- Two of these draw a loaded rack case out of its rack; it may also hang from them.
- Datum: middle of the face that stands on the rack ear; x outward, z up; mm.
- Ear: 2 thick, with countersunk M4 x 8 screws from behind at x 1.3, z ±66.
- Rack screws: M6 with washers 16 across, at x 11.55, z ±50.8 on the same ear. They are driven from the front with the handle in place.
- A door's edge passes at x -13.9.
- Reach: at most 48 ahead of the ear.
- Grip: four fingers, so at least 90 long and 25 deep inside.
- Load: 273 N straight forward, at the middle of the grip.
- Bare hands, indoors. 6,000 a year.

I cast a solid bow in A356. A gravity die suits 6,000 a year and gives rounded edges that a hand can pull on.

It stands 41 out. The opening is 31 deep and 102 to 110 long. The bar is 10 deep and about 9.3 wide. Taken as a beam of 111 span, it sees 273 x 111 / 4 = 7,600 N mm on some 140 mm³, about 54 MPa, some 60% of the 90 MPa or so that the alloy yields at as cast.

The feet are 10.5 wide and stand outside the rack screws in height. Their corners, rounded by 2, clear the washers by about 0.4.

The die parts in the middle plane, and both halves draft away from it. The bow also narrows toward its nose. The soles are ground flat, then drilled and tapped M4, 8 deep; the screws enter 6. The holes lie 1.3 off the middle, where the ear has them.

The part in FreeCAD (millimetres):

```python
"""Handle."""

from math import radians, tan

import FreeCAD as App
import Part
from FreeCAD import Vector

SIDES = (-1, 1)
HANDLE_X, HANDLE_SCREW_X, HANDLE_WIDTH, HANDLE_DEPTH, HANDLE_BAR = 221, 222.3, 10.5, 41, 10
HANDLE_FOOT, HANDLE_NOSE, HANDLE_GAP, HANDLE_ROUND, HANDLE_EDGE = 148, 120, 110, 9, 2
HANDLE_SCREWS, HANDLE_TAP, DRAFT = 132, 8, 1

HANDLE_TAPS = [(HANDLE_SCREW_X - HANDLE_X, s * HANDLE_SCREWS / 2) for s in SIDES]

# the handle's side view, with its nose rounded; it begins 1 behind the feet
# each corner is y, z and radius, which is negative for an inside corner
inner = HANDLE_DEPTH - HANDLE_BAR
side = [
    (1, -HANDLE_FOOT / 2, 0),
    (1, -HANDLE_GAP / 2, 0),
    (-inner, -(HANDLE_GAP - 8) / 2, -4),
    (-inner, (HANDLE_GAP - 8) / 2, -4),
    (1, HANDLE_GAP / 2, 0),
    (1, HANDLE_FOOT / 2, 0),
    (-HANDLE_DEPTH, HANDLE_NOSE / 2, HANDLE_ROUND),
    (-HANDLE_DEPTH, -HANDLE_NOSE / 2, HANDLE_ROUND),
]


def outline(x, inset):
    """The side view as a wire at x, drawn in by inset."""
    points = [Vector(x, y, z) for y, z, _ in side]
    count = len(points)
    corners = []
    for i, (_, _, radius) in enumerate(side):
        # the normals of the two lines that meet here, into the material
        n1 = Vector(1, 0, 0).cross(points[i] - points[i - 1]).normalize()
        n2 = Vector(1, 0, 0).cross(points[(i + 1) % count] - points[i]).normalize()
        bisector = (n1 + n2) * (1 / (1 + n1.dot(n2)))
        if radius == 0:
            corners.append([points[i] + bisector * inset])
        else:
            center = points[i] + bisector * radius
            middle = (n1 + n2).normalize()
            corners.append([center - n * (radius - inset) for n in (n1, middle, n2)])

    edges = []
    for i, corner in enumerate(corners):
        if len(corner) == 3:
            edges.append(Part.Arc(*corner).toShape())
        edges.append(Part.LineSegment(corner[-1], corners[(i + 1) % count][0]).toShape())
    return Part.Wire(edges)


narrow = HANDLE_WIDTH / 2 - HANDLE_DEPTH * tan(radians(DRAFT))

# it narrows from the feet to the nose
wedge = Part.Face(Part.makePolygon([
    Vector(HANDLE_WIDTH / 2, 0, -HANDLE_FOOT),
    Vector(-HANDLE_WIDTH / 2, 0, -HANDLE_FOOT),
    Vector(-narrow, -HANDLE_DEPTH - 1, -HANDLE_FOOT),
    Vector(narrow, -HANDLE_DEPTH - 1, -HANDLE_FOOT),
    Vector(HANDLE_WIDTH / 2, 0, -HANDLE_FOOT),
])).extrude(Vector(0, 0, 2 * HANDLE_FOOT))

taps = [
    Part.makeCylinder(4 / 2, HANDLE_TAP, Vector(x, 0, z), Vector(0, -1, 0))
    for x, z in HANDLE_TAPS
]

# the side view is widest in the middle and drafted towards both flanks
inset = HANDLE_WIDTH * tan(radians(2 * DRAFT))
handle = Part.makeLoft(
    [outline(-HANDLE_WIDTH, inset), outline(0, 0), outline(HANDLE_WIDTH, inset)],
    True,
    True,
)
handle = handle.common(wedge)
handle = handle.makeFillet(HANDLE_EDGE, [
    e for e in handle.Edges
    if e.CenterOfMass.y < -1 and abs(e.CenterOfMass.x) > narrow - 0.1
])
handle = handle.cut(taps)

result = handle
Part.show(result)
```
